- What it does: encloses the soft, pulsing tube that drives a pool cleaner, and lets the owner draw it out for replacement without tools.
- Datum: z along the common axis, upward to the hose.
- Housing: bore narrowing from 58.5 mm at z 14 to 58 mm at a seat at z 36, then 52.9 mm tapering to 50.3 mm at a ledge at z 157.6. Two windows at the sides, 13.4 mm wide at the bore, z 13.7 to 18.6. Two grooves front and rear, 1 mm deep, narrowing to 4.4 mm at z 36. The housing's lower end is open and cut at 45 degrees: it ends at z 2.8 at the sides, z 32 at the front and z -27 at the rear.
- Inlet plate: 53.4 mm across, z 28.8 to 33.8, with pairs of 3 mm lugs front and rear, 11 mm apart, standing out to a radius of 27.2 mm.
- Pulsing tube: 40 mm wide at z 82 to 98; it must not be touched.
- Load: 0.3 bar across the plate, about 67 N toward the hose.
- Chlorinated water, no sun; 30,000 a year.

Suction pushes the plate toward the hose, so the part is a sleeve with a wide mouth below. The plate seats against a 3.4 mm step inside, and the mouth's shoulder seats in the housing. The 67 N therefore holds everything home, and the clips only carry it when the pump is off.

It is moulded in ABS, which is springy enough for clips and needs no sun protection here. The sleeve's wall is 1.8 mm and its bore tapers from 46.8 to 43.6 mm, which clears the 40 mm pulsing tube and lets one long core draw out. Four ribs near the far end centre it in the housing.

Two side clips, 12 mm wide and 1.7 mm thick, carry barbs that overlap their windows by 0.7 mm. They run on to z -8 as tabs that finger and thumb can pinch. Two pointed 4 mm keys follow the housing's grooves and turn the barbs to their windows. Four small windows take the plate's lugs.

The part in OpenSCAD (millimetres):

```openscad
// Cartridge.

$fn = 192;

DRAFT_ANGLE = 0.6;
DRAFT = tan(DRAFT_ANGLE);
PLAY = 0.2;
BARREL_R = 27.3;
BARREL_WALL = 2.3;
BELL_BORE_R = 29;
SEAT_Z = 36;
JOURNAL_Z = 172.5;
GUIDE_W = 4;
GUIDE_H = 1;
MOUTH_Z = 26;
MOUTH_BORE_R = 26.8;
PLATE_TOP = 33.8;
LUG_W = 3;
LUG_L = 3;
LUG_PITCH = 11;
SLEEVE_R = [25.2, 23.6];
SLEEVE_WALL = 1.8;
SLEEVE_TOP = 156.5;
SLEEVE_RIBS = 4;
CLIP_W = 12;
CLIP_T = 1.7;
CLIP_Z = 14;
BARB_R = 29.9;
BARB_L = 4;
TAB_Z = -8;
PLATE_DEPTH = 5;

mouth = BELL_BORE_R - PLAY;
eps = 0.01;

// The outer radius of the housing's barrel, above the seat: it widens downward from JOURNAL_Z.
function barrel(z) = BARREL_R + (JOURNAL_Z - z) * DRAFT;

// An upright outline in x and z, thickened evenly to both sides.
module upright(thickness) {
    rotate([90, 0, 0])
        linear_extrude(thickness, center = true)
            children();
}

// The wide mouth that takes the inlet plate, and the chamber round the pulsing tube.
module cartridge_bore() {
    clip = BELL_BORE_R - PLAY - CLIP_T;
    rotate_extrude()
        polygon([
            [0, TAB_Z - eps],
            [clip + (MOUTH_Z - TAB_Z) * DRAFT, TAB_Z - eps],
            [clip + (MOUTH_Z - TAB_Z) * DRAFT, TAB_Z],
            [clip, MOUTH_Z],
            [MOUTH_BORE_R + 0.1, MOUTH_Z + 0.6],
            [MOUTH_BORE_R, PLATE_TOP],
            [SLEEVE_R[0] - SLEEVE_WALL, PLATE_TOP],
            [SLEEVE_R[1] - SLEEVE_WALL, SLEEVE_TOP],
            [SLEEVE_R[1] - SLEEVE_WALL, SLEEVE_TOP + eps],
            [0, SLEEVE_TOP + eps]
        ]);
}

// The clips end in tabs below the housing's open end: finger and thumb pinch them and draw the cartridge out
module clips() {
    intersection() {
        rotate_extrude()
            polygon([
                [0, TAB_Z],
                [mouth, TAB_Z],
                [mouth, CLIP_Z],
                [BARB_R, CLIP_Z],
                [BARB_R, CLIP_Z + 0.8],
                [mouth, CLIP_Z + BARB_L],
                [mouth, MOUTH_Z + eps],
                [0, MOUTH_Z + eps]
            ]);
        cube([4 * mouth, CLIP_W, 4 * MOUTH_Z], center = true);
    }
}

module body() {
    rotate_extrude()
        polygon([
            [0, MOUTH_Z],
            [mouth, MOUTH_Z],
            [mouth, SEAT_Z - 0.5],
            [mouth - 0.5, SEAT_Z],
            [MOUTH_BORE_R - 0.2, SEAT_Z],
            [SLEEVE_R[0], SEAT_Z + 1.2],
            [SLEEVE_R[1], SLEEVE_TOP],
            [0, SLEEVE_TOP]
        ]);
}

// Two pointed keys for the grooves in the housing
module keys() {
    upright(2 * (mouth + GUIDE_H - 0.1))
        polygon([
            [-GUIDE_W / 2, MOUTH_Z],
            [GUIDE_W / 2, MOUTH_Z],
            [GUIDE_W / 2, SEAT_Z - 4],
            [0.6, SEAT_Z - 1],
            [-0.6, SEAT_Z - 1],
            [-GUIDE_W / 2, SEAT_Z - 4]
        ]);
}

// Ribs that centre the sleeve in the barrel
module ribs() {
    crest = barrel(SLEEVE_TOP) - BARREL_WALL - PLAY;
    for (k = [0 : SLEEVE_RIBS - 1])
        rotate([0, 0, k * 360 / SLEEVE_RIBS])
            upright(2 * 0.7)
                polygon([
                    [SLEEVE_R[1] - 0.5, SEAT_Z + 90],
                    [crest + 0.3, SEAT_Z + 90],
                    [crest, SLEEVE_TOP - 2],
                    [SLEEVE_R[1] - 0.5, SLEEVE_TOP]
                ]);
}

// Windows for the inlet plate's lugs, one at each side of each key
module windows() {
    width = LUG_W + 2 * PLAY;
    upright(2 * (mouth + 1))
        for (side = [1, -1])
            translate([side * LUG_PITCH / 2 - width / 2, PLATE_TOP - PLATE_DEPTH])
                square([width, LUG_L]);
}

module cartridge() {
    difference() {
        union() {
            body();
            clips();
            keys();
            ribs();
        }
        cartridge_bore();
        windows();
    }
}

cartridge();
```
